One end of a robot's carrying handle also houses its push button, and this is the outer skin there, from a seam at y 54 to the foot (mm from the middle of the flat deck, y along the handle, heights above the deck). The button's round bezel, 25.4 across, shows through the back at y 72; the bezel's ears and the board below them are held by 2.2 mm screws from underneath at (±18.5, 72), with the ears' upper face at 10.2. A frame 56 wide at the seam lies inside the skin, its foot 2 thick on the deck, and 2.9 mm screws rise through both at (±18.5, 83) to 11. The neighbouring skin is 22 high and 61 wide at the seam, and the deck ends at y 106.7. Expect 75 N of pull at the foot, 5 N presses on the button, rain and sun; we need 30,000 a year.

I want the button built into this piece on the bench and then screwed down with it, so everything enters from below and no screw shows outside. It is an ABS moulding with a 2 mm skin, open underneath, and its parting follows the skirt's edge.

The back carries on from the seam and falls over a 90 mm radius to the foot. A 25.8 mm hole leaves the bezel 0.2 mm all round. Beside it two 5 mm bosses end 10.2 mm above the deck, on the bezel's ears, so one pair of screws clamps both board and bezel. Their pilots are 6.9 mm deep and stop 1.7 mm below the surface.

Two 6.4 mm bosses reach down to the frame's foot and take 75 / 2 = 38 N each. They stand 11 mm behind the button's bosses, which leaves over 5 mm between them for the core's steel.

The part in FreeCAD (millimetres):

```python
"""Short cover. z = 0 lies 65 mm below the deck, so a height above the deck is z - DECK_Z."""

import math
import FreeCAD as App
import Part
from FreeCAD import Vector

WALL = 2
DRAFT, FINE = 1, 0.6  # degrees; fine on ribs and in bores
GAP = 0.2  # between mouldings that only lie side by side
BIG, SMALL = 2.9, 2.2  # thread-forming screws
PILOT = {BIG: 2.3, SMALL: 1.75}
BOSS = {BIG: 6.4, SMALL: 5}
LEAD_IN = 0.3
BODY = 245
DECK_Z = 65
HANDLE_L, HANDLE_W, HANDLE_SIDE_R, HANDLE_CORNER = 204.4, 63.6, 1000, 9
NOTCH_W, NOTCH_D = 21, 2.5
HANDLE_Z, CROWN_R, SHOULDER_R, TOE_H = 89, 800, 90, 2
HANDLE_SEAM_Y, CREASE_Y, CREASE_R, HANDLE_EDGE_R = 54, 93, 1.5, 1
ARCH_Z, ARCH_R, ARCH_KNEE_Y, ARCH_FOOT_Y = 78, 600, 40, 60  # the grip's underside
HANDLE_SCREWS = [(sx * 18.5, 83) for sx in (1, -1)]
BUTTON_Y = 72
BEZEL_D = 25.6
BUTTON_BOARD, BUTTON_BOARD_Z, BUTTON_SCREW_X = (44, 15, 1.2), 72, 18.5
BUTTON_SCREWS = [(s * BUTTON_SCREW_X, BUTTON_Y) for s in (1, -1)]
BEZEL_Z = BUTTON_BOARD_Z + BUTTON_BOARD[2]

# Centre of the shoulder's arc, which runs on smoothly from the crown
TURN = math.asin(HANDLE_SEAM_Y / CROWN_R)
SHOULDER_Y = (CROWN_R - SHOULDER_R) * math.sin(TURN)
SHOULDER_Z = HANDLE_Z - CROWN_R + (CROWN_R - SHOULDER_R) * math.cos(TURN)


def lean(height, draft=DRAFT):
    return abs(height) * math.tan(math.radians(draft))


def loop(arcs, z):
    """Closed wire at height z through arcs (x, y, radius, from, to), with lines across the gaps."""
    curves = [Part.makeCircle(r, Vector(x, y, z), Vector(0, 0, 1), a, b) for x, y, r, a, b in arcs]
    edges = []
    for curve, following in zip(curves, curves[1:] + curves[:1]):
        edges.append(curve)
        start = curve.valueAt(curve.LastParameter)
        end = following.valueAt(following.FirstParameter)
        if (end - start).Length > 1e-6:
            edges.append(Part.makeLine(start, end))
    return Part.Wire(edges)


def plan(width, length, r, y, z):
    """Rectangle with round corners, centred on (0, y)."""
    dx, dy = width / 2 - r, length / 2 - r
    return loop([(dx, y + dy, r, 0, 90), (-dx, y + dy, r, 90, 180),
                 (-dx, y - dy, r, 180, 270), (dx, y - dy, r, 270, 360)], z)


def pull(width, length, r, y, z0, z1, draft=DRAFT):
    """Round-cornered block from z0 to z1; it narrows toward z1 by the draft."""
    t = lean(z1 - z0, draft)
    return Part.makeLoft([plan(width, length, r, y, z0),
                          plan(width - 2 * t, length - 2 * t, r - t, y, z1)], True, True)


def rounds(spots, d, z0, z1, draft=DRAFT):
    """Round bosses or cores from z0 to z1, d across at z1 and wider toward z0 by the draft."""
    down = Vector(0, 0, math.copysign(1, z1 - z0))
    return [Part.makeCone(d / 2 + lean(z1 - z0, draft), d / 2, abs(z1 - z0), Vector(x, y, z0), down)
            for x, y in spots]


def pilots(spots, screw, z0, z1):
    """Cored holes for thread-forming screws, which enter at z0."""
    return (rounds(spots, PILOT[screw] - 2 * lean(z1 - z0, FINE), z0, z1, FINE)
            + rounds(spots, PILOT[screw] - 0.1, z0, z0 + math.copysign(LEAD_IN, z1 - z0), 45))


def handle_top(y, inset=0):
    """Height of the handle's back: a long crown that runs into two shoulders."""
    y = abs(y)
    if y <= HANDLE_SEAM_Y:
        return HANDLE_Z - CROWN_R + math.sqrt((CROWN_R - inset) ** 2 - y * y)
    return SHOULDER_Z + math.sqrt((SHOULDER_R - inset) ** 2 - (y - SHOULDER_Y) ** 2)


def side_profile(edges):
    """Extrudes a profile, drawn at x = -HANDLE_W, across the handle."""
    return Part.Face(Part.Wire(edges)).extrude(Vector(2 * HANDLE_W, 0, 0))


def under_back(inset=0):
    """All that lies under the handle's back, from the crown to the toe."""
    x = -HANDLE_W
    toe = Vector(x, HANDLE_L / 2, DECK_Z + TOE_H)
    slope = toe - Vector(x, CREASE_Y, handle_top(CREASE_Y))
    reach = 2 * slope.Length
    slope.normalize()
    out = Vector(0, -slope.z, slope.y)
    centre = Vector(x, SHOULDER_Y, SHOULDER_Z)
    d = (toe - centre).dot(out) - inset
    crease = centre + out * d - slope * math.sqrt((SHOULDER_R - inset) ** 2 - d * d)
    far = crease + slope * reach

    seam_y = (CROWN_R - inset) * math.sin(TURN)
    back, crown, seam, shoulder = [Vector(x, y, handle_top(y, inset)) for y in (-seam_y, 0, seam_y, BUTTON_Y)]
    corners = [crease, far, Vector(x, far.y, 0), Vector(x, -seam_y, 0), back]
    edges = [Part.Arc(back, crown, seam).toShape(), Part.Arc(seam, shoulder, crease).toShape()]
    edges += [Part.makeLine(a, b) for a, b in zip(corners, corners[1:])]
    body = side_profile(edges)
    if not inset:
        body = body.makeFillet(CREASE_R, [e for e in body.Edges if abs(e.CenterOfMass.y - CREASE_Y) < 0.01])
    return body


def under_arch():
    """The end of the finger gap, from the arch's knee to its foot on the deck."""
    knee = Vector(0, ARCH_KNEE_Y, ARCH_Z - ARCH_R + math.sqrt(ARCH_R ** 2 - ARCH_KNEE_Y ** 2))
    inward = Vector(0, 0, ARCH_Z - ARCH_R) - knee
    inward.normalize()
    chord = Vector(0, ARCH_FOOT_Y, DECK_Z) - knee
    r = chord.dot(chord) / (2 * chord.dot(inward))
    return Part.makeCylinder(r, 2 * HANDLE_W, knee + inward * r - Vector(HANDLE_W, 0, 0), Vector(1, 0, 0))


def handle_outline(inset, z):
    """Plan of the handle's half at y > 0: bowed sides and round corners."""
    side_x = HANDLE_W / 2 - HANDLE_SIDE_R
    corner_y = HANDLE_L / 2 - HANDLE_CORNER
    bow = math.asin(corner_y / (HANDLE_SIDE_R - HANDLE_CORNER))
    corner_x = side_x + (HANDLE_SIDE_R - HANDLE_CORNER) * math.cos(bow)
    bow = math.degrees(bow)
    return loop([(side_x, 0, HANDLE_SIDE_R - inset, 0, bow),
                 (corner_x, corner_y, HANDLE_CORNER - inset, bow, 90),
                 (-corner_x, corner_y, HANDLE_CORNER - inset, 90, 180 - bow),
                 (-side_x, 0, HANDLE_SIDE_R - inset, 180 - bow, 180)], z)


def handle_body(inset=0):
    """The handle's outer form down to the deck, or the room that lies inset inside it."""
    top = HANDLE_Z + 1
    body = Part.makeLoft([handle_outline(inset, DECK_Z),
                          handle_outline(inset + lean(top - DECK_Z), top)], True, True)
    body = body.common(under_back(inset))
    if inset:
        return body.cut(pull(NOTCH_W + 2 * inset, 2 * (NOTCH_D + inset), 1 + inset / 2,
                             HANDLE_L / 2, DECK_Z, top, -DRAFT))
    # the rim of the back, without the edges that run across it
    rim = [e for e in body.Edges
           if min(v.Z for v in e.Vertexes) > DECK_Z + 1
           and (abs(e.CenterOfMass.x) > 1 or e.CenterOfMass.y > HANDLE_L / 2 - 1)]
    body = body.makeFillet(HANDLE_EDGE_R, rim)
    return body.cut(pull(NOTCH_W + 1, 4 * NOTCH_D, 1.5, HANDLE_L / 2 + NOTCH_D - 0.15, DECK_Z + 9, DECK_Z - 1, 2))


def beyond_seam():
    """All that lies on the cover's side of the leaning seam."""
    seam_y = lambda z: HANDLE_SEAM_Y + 0.05 + (z - (ARCH_Z - 6)) * lean(1, FINE)
    top = HANDLE_Z + 10
    points = [Vector(-HANDLE_W, y, z) for y, z in ((seam_y(0), 0), (BODY, 0), (BODY, top), (seam_y(top), top))]
    return side_profile(Part.makePolygon(points + points[:1]).Edges)


def handle_cover():
    """The handle's skin beyond the seam, with the bosses that its foot is screwed by."""
    bosses = rounds(HANDLE_SCREWS, BOSS[BIG], HANDLE_Z, DECK_Z + WALL, FINE)
    bosses += rounds(BUTTON_SCREWS, BOSS[SMALL], HANDLE_Z, BEZEL_Z + WALL, FINE)
    room = under_back(WALL / 2)
    cover = handle_body().common(beyond_seam())
    cover = cover.cut(handle_body(WALL)).cut(under_arch())
    cover = cover.multiFuse([boss.common(room) for boss in bosses]).removeSplitter()
    return cover.cut(pilots(HANDLE_SCREWS, BIG, DECK_Z + WALL, handle_top(HANDLE_SCREWS[0][1]) - 2.5))


cover = handle_cover()
cover = cover.cut(Part.makeCylinder((BEZEL_D + GAP) / 2, HANDLE_Z - BEZEL_Z, Vector(0, BUTTON_Y, BEZEL_Z)))
cover = cover.cut(pilots(BUTTON_SCREWS, SMALL, BEZEL_Z + WALL, handle_top(BUTTON_Y) - 2))

result = cover
Part.show(result)
```
